Two of these hold a 20 kg battery down on the floor tray of a tracked vehicle that shakes and tilts.

- The battery is 340 mm across the vehicle and 230 mm high, and stands on the tray.
- A foam pad, 25 mm wide and 6 mm thick, lies between battery and strap. It should be squeezed to 4 mm.
- Each strap is fixed at two M6 threads in the tray, 187 mm to each side of the battery's middle.
- Upward load at 2 g is 400 N for the pair.
- The battery is changed in service from above, so the strap must come off with one tool.
- The hull is closed but can be damp. 200 are needed a year.

Foam has to press on the battery by a set amount, so the strap is a folded bracket and not a belt. Its top's underside lies 234 mm above the tray: 230 for the battery and 4 for the squeezed pad. Screwing the feet down flat sets the squeeze, less what the top bows.

It is 3 mm S235 strip, 25 mm wide like the pad, laser cut and folded with four bends. The legs stand 2 mm clear of the battery's sides, so the strap drops over it easily.

The long top is the weak spot, and sets the thickness. At 2 g it takes 200 N, and even with stiff corners 200 x 340 / 16 = 4,250 N·mm would bend a 2 mm strip to at least 255 MPa, over the steel's 235 MPa yield. It could keep a bow after such a blow and press less on the pad. At 3 mm the section modulus is 25 x 3² / 6 = 37.5 mm³, and the same moment gives 4,250 / 37.5 = 113 MPa. That is the least it can be: with corners that gave no help, 200 x 340 / 8 = 8,500 N·mm would make it 227 MPa, at the edge of yield. That the strap keeps no bow after such a blow is still to be tested. The feet end 10 mm beyond the screws and have 6.6 mm holes, so two M6 screws free the strap from above. Zinc plating deals with the damp.

The model, in CadQuery:

```python
"""Battery strap. It lies along x here, and across the hull when fitted"""

import cadquery as cq

SHEET = 3  # at 2 mm the long top would yield under the battery's 2 g
BATTERY = (200, 340, 230)
PAD_FITTED = 4
STRAP_W = 25
STRAP_HOLE_Y = 187
CLEAR = {3: 3.4, 4: 4.5, 5: 5.5, 6: 6.6, 8: 9, 10: 10.5, 16: 16.5}

side, top, toe = BATTERY[1] / 2 + 1 + SHEET, PAD_FITTED + BATTERY[2] + SHEET, STRAP_HOLE_Y + 10
outer = side + 1
inner = outer - SHEET

result = (
    cq.Workplane("XZ")
    .polyline(
        [
            (toe, 0),
            (toe, SHEET),
            (outer, SHEET),
            (outer, top),
            (-outer, top),
            (-outer, SHEET),
            (-toe, SHEET),
            (-toe, 0),
            (-inner, 0),
            (-inner, top - SHEET),
            (inner, top - SHEET),
            (inner, 0),
        ]
    )
    .close()
    .extrude(STRAP_W / 2, both=True)
    # bends: inside radius SHEET, outside radius 2 * SHEET
    .edges("|Y and (not (<Z or >Z or <X or >X))")
    .fillet(SHEET)
    .edges("|Y and (<Z or >Z) and (not (<X or >X))")
    .fillet(2 * SHEET)
    .copyWorkplane(cq.Workplane("XY"))
    .pushPoints([(-STRAP_HOLE_Y, 0), (STRAP_HOLE_Y, 0)])
    .circle(CLEAR[6] / 2)
    .extrude(SHEET, combine="cut")
)
```
